A tile saw's table tilts from 0 to 45 degrees on two end brackets. This is the one at the back, outside the saw's rear wall.

Take the pivot's axis as datum. The pivot is a fixed sleeve, 8 mm in diameter and 3 mm long, standing on the wall. The M6 stud of a hand knob screws into the wall 47 mm from the pivot, 15 degrees from straight down towards the motor side; the knob presses an 18 mm washer inwards with about 830 N and so locks the angle. The table's underside lies 11.9 mm above the pivot, and its motor side rises. The stud must also stop the tilt at 45 degrees. Someone leaning on the table's edge puts up to 87 N and 10.8 Nm on this end. Spray and grit are normal. The yearly number is 20,000.

The bracket swings flat against the wall and is squeezed there, so it is a plate: 2 mm DC01 from a progressive die, with a tab folded over for welding to the table. The tab turns outwards, since the wall stands close behind.

A curved slot, 6.6 mm wide at 47 mm radius, runs along the stud. Its centreline spans 47 degrees: 45 for the tilt and 2 to spare at the level end, so the slot does not stop the table short of level. At the other end the stud meets the slot and stops the table.

The plate's 59 mm radius carries the whole washer, which reaches out to 56 mm. Leaning asks for 10.8 / 0.047 = 230 N at the stud; two faces at 830 N and a friction of 0.15 hold 250 N.

The pivot hole is 8.3 mm. At 2 mm thick, the plate keeps 1 mm of play on the 3 mm sleeve, so it turns freely once the knob is loose. Powder coat covers all, this bore too, as bare steel would rust in the spray and bind on the sleeve. A coat of 0.08 mm leaves the hole 8.14 mm wide, which still clears the 8 mm sleeve.

CAD program (OpenSCAD, mm):

```openscad
// Back quadrant.

$fn = 360;

LAP = 16;
TABLE_T = 1.5;
PIVOT_Z = -14;
BUSH_D = 8;
TILT = 45;
ARC_R = 47;
ARC_W = 6.6;
STUD_ANGLE = 15;
ARC_SPARE = 2;
QUADRANT_T = 2;
QUADRANT_R = 59;
QUADRANT_Y = [-42, 25];
RULE_T = 0.5;
RECESS_H = RULE_T + 0.1;
BEND_R = 1.5;
CORNER_R = 8;
LIP_R = 2;
eps = 0.01;

top = -TABLE_T - RECESS_H - PIVOT_Z;
y0 = QUADRANT_Y[0];
y1 = QUADRANT_Y[1];

// Point at radius r and angle in degrees
function polar(r, angle) = r * [cos(angle), sin(angle)];

// Points of an arc about c from angle a to angle b, without the last one
function arc(c, r, a, b) =
    let (n = ceil($fn * abs(b - a) / 360))
    [for (i = [0 : n - 1]) c + polar(r, a + (b - a) * i / n)];

// Extrudes a profile drawn in Y and Z both ways along X
module along_x() {
    rotate([90, 0, 90])
        linear_extrude(4 * LAP, center = true)
            children();
}

// Folded sheet
module quadrant() {
    bend = [QUADRANT_T + BEND_R, top - QUADRANT_T - BEND_R];
    rotate([90, 0, 0])
        linear_extrude(2 * QUADRANT_R, center = true)
            polygon(concat(
                [[0, -QUADRANT_R - 1]],
                arc(bend, BEND_R + QUADRANT_T, 180, 90),
                [
                    [bend[0], top],
                    [LAP - 1, top],
                    [LAP - 1, top - QUADRANT_T]
                ],
                arc(bend, BEND_R, 90, 180),
                [
                    [QUADRANT_T, bend[1]],
                    [QUADRANT_T, -QUADRANT_R - 1]
                ]
            ));
}

// Outline, with its lower corners rounded
module outline() {
    along_x()
        offset(r = CORNER_R)
            offset(delta = -CORNER_R)
                intersection() {
                    circle(QUADRANT_R);
                    translate([y0, -QUADRANT_R - 1])
                        square([y1 - y0, 2 * QUADRANT_R + 2]);
                }
}

// Pivot hole and arc slot
module pivot() {
    along_x() circle(d = BUSH_D + 0.3);
}

start = STUD_ANGLE + ARC_SPARE - 90;
end = start - TILT - ARC_SPARE;
r_in = ARC_R - ARC_W / 2;
r_out = ARC_R + ARC_W / 2;

module slot() {
    along_x()
        polygon(concat(
            arc([0, 0], r_out, start, end),
            arc(polar(ARC_R, end), ARC_W / 2, end, end - 180),
            arc([0, 0], r_in, end, start),
            arc(polar(ARC_R, start), ARC_W / 2, start + 180, start)
        ));
}

// Rounds the two free corners of the lip
module lip_corners() {
    for (corner = [[y0 + LIP_R, -90], [y1 - LIP_R, 0]])
        translate([LAP - 1 - LIP_R, corner[0], top - QUADRANT_T - eps])
            rotate(corner[1])
                linear_extrude(QUADRANT_T + 2 * eps)
                    difference() {
                        square(LIP_R + eps);
                        circle(LIP_R);
                    }
}

difference() {
    intersection() {
        quadrant();
        outline();
    }
    pivot();
    slot();
    lip_corners();
}
```
